- One of a pair of rods that carry torque through a telescopic shaft to a robot's tool.
- Datum: underside of the lower end block, z = 0.
- Lower block from z = 0 to 12, upper block from z = 336 to 348. Each has a 12.0 mm bore and holds the rod rigidly. A 4 mm hole for a slotted spring pin crosses each block and its bore at mid-height; the two holes are parallel.
- Between them a slider runs on a bought 12 mm plastic bush, 12 mm long. The bush's middle travels from z = 26 to 322.
- The slider pushes sideways with 150 N in normal work, and 450 N if the drive ever gives its full peak. The blocks and both rods form a stiff frame, so both ends count as fixed.
- The shaft is flung about at 5 g, so mass counts.
- Runs dry, indoors.
- 120 a year.

The bush fixes the diameter at 12 mm, so strength has to come from the material. With both ends held, bending is worst when the slider pushes a third of the way along the free 324 mm: 4 × 150 × 324 / 27 = 7.2 N m at the nearer block. Over a section modulus of 165 mm³ at the turned end this is 44 MPa. The 450 N peak gives 131 MPa, far below the yield of 7075-T6. Steel would be stiffer, but nearly three times as heavy.

Precision-drawn bar already has the running surface, and only the ends are turned. Hard anodising protects the surface from the dry bush.

Each end is 11.9 mm over 12 mm, which leaves a 0.05 mm film for adhesive in the block. A 4 mm hole across the rod, 6 mm from each end, takes a pin as a second hold. Small chamfers lead the ends in. The overall length is 348 mm, flush with both blocks.

The model, in CadQuery:

```python
"""Side rod."""

import cadquery as cq

GLUE = 0.1
CARDAN_L = 28
SIDE_ROD = 12
SLIDE_BLOCK_H = 12
SHAFT_SHORTEST = 410
SHAFT_OVERRUN = 5
CROSS_PIN = 4

FOOT_BLOCK_AT = CARDAN_L + 1
HEAD_BLOCK_AT = SHAFT_SHORTEST - SHAFT_OVERRUN - CARDAN_L - SLIDE_BLOCK_H
SIDE_ROD_L = HEAD_BLOCK_AT + SLIDE_BLOCK_H - FOOT_BLOCK_AT


def rod_end(d, seat, z, length):
    """A rod's end, turned over this length to go into a reamed hole; a negative length points down."""
    lead = 0.5 if length > 0 else -0.5
    return [(seat / 2 - 0.5, z), (seat / 2, z + lead), (seat / 2, z + length), (d / 2, z + length)]


low = rod_end(SIDE_ROD, SIDE_ROD - GLUE, 0, SLIDE_BLOCK_H)
high = rod_end(SIDE_ROD, SIDE_ROD - GLUE, SIDE_ROD_L, -SLIDE_BLOCK_H)

rod = (
    cq.Workplane("XZ")
    .polyline([(0, 0), *low, *high[::-1], (0, SIDE_ROD_L)])
    .close()
    .revolve(360, (0, 0, 0), (0, 1, 0))
)

cross_pin_holes = (
    cq.Workplane("XZ")
    .pushPoints([(0, SLIDE_BLOCK_H / 2), (0, SIDE_ROD_L - SLIDE_BLOCK_H / 2)])
    .circle(CROSS_PIN / 2)
    .extrude(SIDE_ROD, both=True)
)

result = rod.cut(cross_pin_holes)
```
